Behind a window in a mower's side guard sit a display and a stop button, which need a see-through cover that a hand can lift. Two bought hinges hold it: from a datum on their pin, midway between them, they lie 95 mm to each side, each with two M6 screws 22 mm apart and 26 mm below the pin. The window begins 41 mm below the pin, from 120 mm rearward to 100 mm forward, and ends 146 mm below, from 145 rearward to 85 forward; a 20 N pot magnet with an M6 stud meets the guard 12 mm rearward and 158 mm below the pin, and must keep the cover shut on slopes of 50 degrees. Chips fly against it, and 150 are needed a year.

It has to be clear and survive chips, which rules out acrylic and glass. Polycarbonate 3 mm thick does both, and it is routed from flat sheet, since nothing asks for a bend and a laser would char its edges.

The outline follows the slanted window and overlaps it by 20 to 28 mm all round, so chips can't fly straight in. Rounded corners of 6 and 10 mm spare the hand that lifts it.

Five holes of 6.6 mm take the hinge screws and the magnet's stud. The magnet sits near the lower edge, where its lever is longest: 20 N at 158 mm hold 3.2 Nm. The sheet weighs about 0.16 kg, and on a 50 degree slope it pulls open with only 0.1 Nm.

CAD program (FreeCAD, mm):

```python
"""Flap. Is lifted to reach the left stop button and the display's keys.
The datum on the hinges' pin lies at x = -3, y = 770, z = 731; x runs toward the guard, y forward and z up."""

import FreeCAD as App
import Part
from FreeCAD import Vector

BEND_RADIUS = {2: 2, 3: 3, 4: 4, 6: 8, 8: 10}  # inside, by thickness
CLEAR = {3: 3.4, 4: 4.5, 5: 5.5, 6: 6.6, 8: 9, 10: 11, 12: 13.5, 14: 15.5, 16: 17.5, 20: 22}
PLATE = 6
RAIL_X, DECK_Z = 380, 285  # outer face and top of the side rails
SIDE_GUARD_X = RAIL_X - PLATE
SIDE_GUARD_T = 3
SIDE_GUARD_Z = (DECK_Z + 6, 722)  # where its flanges begin
FLAP = [(903, 718, 6), (632, 718, 6), (595, 566, 10), (876, 558, 10)]
FLAP_T = 3
FLAP_GAP = 10
FLAP_MAGNET = (758, 573)
FLAP_HINGES = (675, 865)
LEAF_EYE = 3
WING_REACH = 26
LEAF_HOLES = (-11, 11)
FLAP_X = SIDE_GUARD_X + FLAP_GAP
FLAP_PIN = (-FLAP_X - FLAP_T - LEAF_EYE, SIDE_GUARD_Z[1] + BEND_RADIUS[SIDE_GUARD_T] + SIDE_GUARD_T + LEAF_EYE)
WING_SCREWS = [(y + off, FLAP_PIN[1] - WING_REACH) for y in FLAP_HINGES for off in LEAF_HOLES]


def sized(places, d):
    return [(*p, d) for p in places]


points = FLAP
t = FLAP_T
holes = sized([*WING_SCREWS, FLAP_MAGNET], CLEAR[6])

corners = [Vector(0, y, z) for y, z, r in points]
part = Part.Face(Part.makePolygon(corners + corners[:1])).extrude(Vector(t, 0, 0))

for y, z, r in points:
    middle = Vector(t / 2, y, z)
    part = part.makeFillet(r, [e for e in part.Edges if e.CenterOfMass.distanceToPoint(middle) < 0.01])

part = part.cut([Part.makeCylinder(d / 2, t + 2, Vector(-1, y, z), Vector(1, 0, 0)) for y, z, d in holes])

result = part
Part.show(result)
```
